A 235 kg gripper and its load hang from a manipulator by this one plate. Above it is the manipulator's flat flange, with eight M8 holes on a 145 mm circle. Below it, on the same centre, an upright steel tube of 60.3 mm outside diameter reaches 4 mm past the plate's underside. Four upright steel ribs, 8 mm thick and 90° apart, stand against the tube and support the underside out to 80 mm from the centre; the first bolt lies 22.5° from a rib. A 10 mm hose and two cables pass down through the middle. The joint carries 2.3 kN of pull and a tilting moment of up to 400 N·m in either direction, indoors. We need 20 a year.

The plate has to join a welded tube to a bolted face, so it is S355, which welds readily to the steel tube and ribs. It is laser-cut, and its eight 9 mm holes are drilled in a jig.

The worst bolt carries 4 × 400/(8 × 0.145) = 1.4 kN from the moment and 0.3 kN from the weight. Over the 42 mm from bolt circle to tube, a 12 mm plate sees about 125 MPa even without the ribs.

The 165 mm diameter leaves 5.5 mm of steel outside each hole. Starting the holes at 22.5° puts every rib midway between two bolts, which leaves room for a key.

The bore is 60.6 mm, a 0.3 mm slip over the tube, and runs right through. The tube stops 8 mm below the top, so a weld at its end cannot stand above the bolted face, and the lines pass freely.

The part in CadQuery (millimetres):

```python
"""Top flange."""

import math
import cadquery as cq


def polar(r, angle):
    return (r * math.cos(math.radians(angle)), r * math.sin(math.radians(angle)))


def circle_of(d, count, first=0):
    return [polar(d / 2, first + k * 360 / count) for k in range(count)]


CLEAR = {4: 4.5, 5: 5.5, 6: 6.6, 8: 9, 10: 11}
FLANGE_D = 165
FLANGE_T = 12
FLANGE_BORE = 60.6
FLANGE_HOLES = circle_of(145, 8, 22.5)

flange = (
    cq.Workplane("XY")
    .circle(FLANGE_D / 2)
    .circle(FLANGE_BORE / 2)
    .extrude(FLANGE_T)
    .pushPoints(FLANGE_HOLES)
    .circle(CLEAR[8] / 2)
    .cutThruAll()
)

result = flange
```
